Inside an electric cylinder, a ball screw turns at up to 1,500 rpm within a hollow rod. Its free end needs steadying, or it will whip against the rod.

- Rod: honed steel bore of 38 mm, sliding past the screw's end at up to 625 mm/s over 400 mm.
- Screw end: carries a ball bearing 15 × 28 × 7 mm, held on the screw by a circlip whose lugs sweep 22.2 mm diameter.
- Taking the bearing's lower face as datum, the 32 mm screw thread ends 3 mm below it, and 20 mm is free above it.
- The rod's far end is closed, so air must pass as the rod moves.
- Only light side load, with a film of grease.
- It must stay on the bearing in both directions of travel.

Yearly quantity: 120.

A sleeve between bearing and rod has to slide on steel, lightly loaded, without scoring the bore. Acetal does that with little grease, and turning it from rod suits the number.

The outside is 37.6 mm, 0.4 mm under the bore, and 16 mm long so that it does not tip. The bearing presses into a 27.94 mm seat. Below it, a 2 mm lip with a 25 mm opening holds it and stays 1 mm clear of the screw's thread. Above it, a groove of 29.4 mm takes a snap ring. The ring must be one without lugs, because the screw's own circlip turns inside it.

Three 4 mm air ways are milled into the rim, 120° apart, so that air gets past as the rod moves. They stop short of the snap ring's groove.

CAD program (CadQuery, mm):

```python
"""Tip guide. z = 0 is its lower end, 2 mm below the bearing's lower face; z rises toward the snap ring."""

import math
import cadquery as cq

TIP_BEARING_D, TIP_BEARING_W, TIP_GUIDE_L, TIP_LIP = 28, 7, 16, 2  # bearing 6902
ROD_BORE = 38


def polar(r, angle):
    return r * math.cos(math.radians(angle)), r * math.sin(math.radians(angle))


def section(outside, bore):
    """The half section of a turned piece from its outside and its bore, each as (diameter, z) with z rising."""
    return cq.Workplane("XZ").polyline([(d / 2, z) for d, z in outside + bore[::-1]]).close()


def outer(d, z0, z1, c=0.5):
    return [(d - 2 * c, z0), (d, z0 + c), (d, z1 - c), (d - 2 * c, z1)]


TIP_OUTSIDE = outer(ROD_BORE - 0.4, 0, TIP_GUIDE_L, 1)
TIP_INSIDE = [(TIP_BEARING_D - 3, 0), (TIP_BEARING_D - 3, TIP_LIP), (TIP_BEARING_D - 0.06, TIP_LIP), (TIP_BEARING_D - 0.06, TIP_GUIDE_L - 0.5), (TIP_BEARING_D + 0.94, TIP_GUIDE_L)]
GUIDE_GROOVE, GUIDE_GROOVE_Z, GUIDE_GROOVE_W = 29.4, TIP_LIP + TIP_BEARING_W, 1.3  # DIN 472 for a bore of 28
TIP_VENTS, TIP_VENT_D = [polar(ROD_BORE / 2, a) for a in (0, 120, 240)], 4

groove = cq.Workplane("XY", origin=(0, 0, GUIDE_GROOVE_Z)).circle(GUIDE_GROOVE / 2).extrude(GUIDE_GROOVE_W)
vents = cq.Workplane("XY").pushPoints(TIP_VENTS).circle(TIP_VENT_D / 2).extrude(TIP_GUIDE_L)

guide = (
    section(TIP_OUTSIDE, TIP_INSIDE)
    .revolve(360, (0, 0, 0), (0, 1, 0))
    .cut(groove)
    .cut(vents)
)

result = guide
```
